At the end of a badge reel's cord sits a small piece that joins the cord to a wire link and stops the cord from running into the case.

- Cord: 0.7 mm braid, ending in a 2 mm knot that should be out of sight. It is threaded and tied by hand.
- Case port: 1.5 mm wide and 2.25 mm high, in a nose with a flat end. A spring holds this piece against it with about 0.7 N, and it lands there at every return.
- Link: 1.2 mm round wire with two ends that point at each other, 0.2 mm apart. The wire turns away 2.7 mm from the middle on each side. The link must be free to swing.
- Snatch load: 20 N from link to cord.
- Hanging length is scarce: 15 mm at most.
- 50,000 a year, at very low cost.

An ABS moulding 11.6 mm long and 5.4 mm across at its widest does the job. Its top is 4.2 mm wide, far too big for the port, so it is a sure stop.

The bore is stepped. A 1 mm hole passes the cord through a roof 1.5 mm thick. Below it the bore widens from 2.2 to 2.8 mm, so the 2 mm knot pulls up inside and lodges under the roof. One tapered core pin forms the bore and draws out from below.

A 1.6 mm cross hole, 9 mm from the top, takes the link's two ends with 0.4 mm of play. The body is 5.4 mm across there, so the wire turns just where it leaves the surface. Below the hole 1.8 mm of material carries the link's pull.

The mould parts through the axis, and the cross hole lies along the opening direction, so it needs no slide. The outside is a row of three rounded beads.

CAD program (CadQuery, mm):

```python
"""Bob."""

import cadquery as cq

FIT = 0.15
CORD_HOLE = 1
BOB_D, BOB_WAIST, BOB_END, BOB_BEADS = 5.4, 4.6, 4.2, (0, 3.2, 6.4, 11.6)
BOB_BORE, BOB_ROOF, CROSS_HOLE, CROSS_AT = 2.5, 1.5, 1.6, 9


def bob_bore():
    """Half the section of the stepped bore: the knot lodges under its roof."""
    return cq.Workplane("XZ").polyline([
        (0, 0), (0, -BOB_BEADS[-1]), (BOB_BORE / 2 + FIT, -BOB_BEADS[-1]), (BOB_BORE / 2 - FIT, -BOB_ROOF),
        (CORD_HOLE / 2, -BOB_ROOF), (CORD_HOLE / 2, 0),
    ]).close()


waists = [(d / 2, -z) for d, z in zip((BOB_END, BOB_WAIST, BOB_WAIST, BOB_END), BOB_BEADS)]
profile = cq.Workplane("XZ").moveTo(*waists[0])
for a, b in zip(waists, waists[1:]):
    profile = profile.threePointArc((BOB_D / 2, (a[1] + b[1]) / 2), b)
profile = profile.lineTo(0, -BOB_BEADS[-1]).lineTo(0, 0).close()

cross_hole = (
    cq.Workplane("XZ", origin=(0, 0, -CROSS_AT))
    .circle(CROSS_HOLE / 2)
    .extrude(BOB_D, both=True)
)
bob = (
    profile.revolve(360, (0, 0, 0), (0, 1, 0))
    .cut(bob_bore().revolve(360, (0, 0, 0), (0, 1, 0)))
    .cut(cross_hole)
)

result = bob
```
